What the piece does: it is one side of the grip of a waiter's corkscrew, held in a wet hand that pushes with up to 130 N, and seen by guests.

- Datum: lever pivot on the liner's outer face; x to the butt, y to the back.
- Glued to that flat steel face. Outline, belly/back: −0.3/14.9 at x = 37, −4.6/19 at 74, −10.5/16.7 at 94; butt at 111.3.
- Meets a steel bolster, 3.25 mm high at its crest, on a line through (34.0, 0) and (27.5, 14).
- Two 2 mm pins pass through, at (70.7, 8.5) and (101.5, 0.5), and are peened on its outer face.
- Decorated with glued-in metal studs, 0.9 mm across and 1.8 mm long, with 0.3 mm domes.
- Should be light: the whole tool may weigh 170 g.
- Rinsed and wiped daily. Yearly need: 400.

Rosewood is light beside steel, and its density and natural oil suit a grip that is rinsed every day. It is routed from a sawn blank with the grain along the length, and oiled.

The crown starts level with the bolster and swells to 6 mm near x = 84, where the palm closes round it. The underside is flat for the glue.

For wet hands the surface is checkered with a 60° V cutter: grooves 0.8 mm deep one way and 0.7 mm the other, at 4.1 mm pitch, slanted 25° like the bolster's joint. Each diamond with room for it gets a 0.95 mm blind hole, which leaves a little space for glue round the stud. The holes are 1.5 mm deep, so the domes stand proud. Two more studs lean out over the edges, near (62, 18) and (67, −2), between the grooves. Two others, near (53, 17) and (77, −5), would fall on a 0.7 mm groove, whose tip would pass within 0.3 mm of the hole's axis and so lay the hole open along one side. The glue would hold them poorly, so there are no studs or holes there.

The pin holes open from 2 to 2.5 mm in the outer 0.9 mm. The peened metal fills that room, but heavy blows would still split the wood.

The model, in build123d:

```python
"""Left scale."""

from functools import cache
from math import cos, pi, radians, tan
from build123d import *

SLOT = 3
LINER_T = 1.2
CHEEK = SLOT / 2 + LINER_T  # seat of bolsters and scales
HALF = 13.1  # height of the blank, before the crown trims it
STATIONS = [
    (0, -5.5, 6.2, 3.5), (8, -6, 9.1, 3.3), (19, -5.5, 11.5, 3.2), (28, -3.4, 13.3, 3.15),  # belly under the lever
    (37, -0.3, 14.9, 3.6), (45, -0.1, 16, 4.25), (55, -0.6, 17.4, 5), (64, -1.9, 18.5, 5.5),
    (74, -4.6, 19, 5.9), (84, -7.5, 18.5, 6), (94, -10.5, 16.7, 5.9), (101, -11.2, 14.1, 5.5),
    (107, -8.5, 9.4, 4.4), (110, -4.6, 4.6, 3.2)]
NOSE, BUTT = -5, 111.3
LAND, OVERHANG = 1.5, 0.3  # the crown springs from this height, so far outside the outline
SLANT = 25  # of the bolster's end, its grooves and the checkering
JOINT = 30.8  # from the rivet to the bolster's end
MIDDLE_PIN, REAR_PIN, PIN_D = (70.7, 8.5), (101.5, 0.5), 2
FLARE, FLARE_DEPTH, DRILL_POINT = 0.5, 0.9, 118  # peened ends
DIAMOND, COLUMNS, ROWS = 4.1, 7, range(-6, 5)
COLUMN_DEPTH, ROW_DEPTH, V_ANGLE = 0.8, 0.7, 60
STUD_L = 1.8
STUD_DOME = 0.3
STUD_HOLE = 0.95
STUD_EDGE = 1.1
EDGE_STUDS, EDGE_LEAN = [(-1, 1), (-2, -1)], 60  # column, and back or belly: these lean out over the edge, clear of the row grooves
GRID = Pos(MIDDLE_PIN) * Rot(Z=SLANT)


def at(place, x, y):
    """The point x, y of a placed frame."""
    return (place * Pos(x, y)).position


@cache
def handle_outline():
    back, belly = [(x, y) for x, _, y, _ in STATIONS], [(x, y) for x, y, _, _ in STATIONS]
    with BuildSketch() as outline:
        with BuildLine():
            Spline(*belly, (BUTT, 0), *back[::-1], (NOSE, 0), periodic=True)
        make_face()
    return outline.sketch


@cache
def crown():
    """The swell that bolster and scale share, standing on the liner."""
    rows = [(NOSE - 1, *STATIONS[0][1:]), *STATIONS, (BUTT + OVERHANG, -1.2, 1.2, LAND + 0.6)]
    with BuildPart() as swell:
        for x, belly, back, height in rows:
            half = (back - belly) / 2 + OVERHANG
            with BuildSketch(Plane.YZ.offset(x)), Locations(((back + belly) / 2, LAND)):
                Ellipse(half, height - LAND)
                Rectangle(2 * half, 5, align=(Align.CENTER, Align.MAX))
        loft()
    return swell.part


@cache
def crown_face():
    return crown().faces().sort_by(Axis.Z)[-1]


def on_crown(point):
    """The point of the crown over a point of the liner."""
    foot = Vector(point)
    hits = crown_face().find_intersection_points(Axis(foot, (0, 0, 1)))
    return hits[0][0] if hits else foot + (0, 0, LAND)


def v_groove(points, depth, up=Vector(0, 0, 1)):
    """The track of a pointed cutter whose tip runs so deep under the points."""
    across = (points[-1] - points[0]).cross(up).normalized() * 2 * tan(radians(V_ANGLE / 2))
    tips = [point - up * depth for point in points]
    return Solid.make_loft([Wire.make_polygon([tip, tip + up * 2 + across, tip + up * 2 - across]) for tip in tips])


def across_handle(start, end, count=16):
    """Points on the crown along a line, as far as it crosses the handle."""
    line = (Edge.make_line(start, end) & offset(handle_outline(), OVERHANG / 2)).edges()[0]
    return [on_crown(line @ (0.5 - cos(pi * i / count) / 2)) for i in range(count + 1)]


@cache
def checker_lines():
    """Points and depth of each groove of the checkering."""
    edge = COLUMNS * DIAMOND / 2
    columns = [across_handle(at(GRID, i * DIAMOND - edge, -40), at(GRID, i * DIAMOND - edge, 40)) for i in range(COLUMNS + 1)]
    rows = [across_handle(at(GRID, -edge, (j + 0.5) * DIAMOND), at(GRID, edge, (j + 0.5) * DIAMOND)) for j in ROWS[:-1]]
    return [(line, COLUMN_DEPTH) for line in columns] + [(line, ROW_DEPTH) for line in rows]


@cache
def stud_places():
    """One stud in each diamond that has room for it; the middle pin takes the central one."""
    room = offset(handle_outline(), -STUD_EDGE).face()
    centres = [at(GRID, (i - COLUMNS // 2) * DIAMOND, j * DIAMOND) for i in range(COLUMNS) for j in ROWS if (i, j) != (COLUMNS // 2, 0)]
    return [Pos(on_crown(centre)) * Pos(Z=STUD_DOME - STUD_L) for centre in centres if room.is_inside(centre)]


@cache
def edge_stud_places():
    rim, places = offset(handle_outline(), -STUD_DOME), []
    for column, side in EDGE_STUDS:
        line = Edge.make_line(at(GRID, column * DIAMOND, -40), at(GRID, column * DIAMOND, 40)) & rim
        end = line.vertices().sort_by(Axis.Y)[-1 if side > 0 else 0]
        places.append(Pos(on_crown(end.center())) * Rot(X=-side * EDGE_LEAN) * Pos(Z=STUD_DOME - STUD_L))
    return places


def ahead_of_joint():
    return Rot(Z=SLANT) * Pos(JOINT, 0) * Rectangle(80, 80, align=(Align.MAX, Align.CENTER))


def peened(d, place, proud):
    """A pin through the whole handle, flared under the crown at both ends."""
    top = CHEEK + on_crown(place).Z
    r, flare = d / 2, (d + FLARE) / 2
    neck = top - FLARE_DEPTH - FLARE / 2 / tan(radians(DRILL_POINT / 2))
    with BuildPart() as pin:
        with BuildSketch(Plane.XZ):
            Polygon((0, 0), (r, 0), (r, neck), (flare, top - FLARE_DEPTH), (flare, top + proud), (0, top + proud), align=None)
            mirror(about=Plane.XZ)
        revolve(axis=Axis.Z)
    return pin.part


def pin_hole(d, place):
    return Pos(*place, -CHEEK) * peened(d, place, 2)


@cache
def scale_blank():
    outline, swell = handle_outline() - ahead_of_joint(), crown()
    with BuildPart() as blank:
        extrude(outline, HALF, dir=(0, 0, 1))
        add(swell, mode=Mode.INTERSECT)
    return blank.part


@cache
def make_left_scale():
    blank, studs = scale_blank(), stud_places() + edge_stud_places()
    grooves = [v_groove(line, depth) for line, depth in checker_lines()]
    pin_holes = [pin_hole(PIN_D, place) for place in (MIDDLE_PIN, REAR_PIN)]
    with BuildPart() as wood:
        add(blank)
        add(grooves, mode=Mode.SUBTRACT)
        add(pin_holes, mode=Mode.SUBTRACT)
        with Locations(*studs):
            Cylinder(STUD_HOLE / 2, 2 * STUD_L, align=(Align.CENTER, Align.CENTER, Align.MIN), mode=Mode.SUBTRACT)
    return wood.part


result = make_left_scale()
```
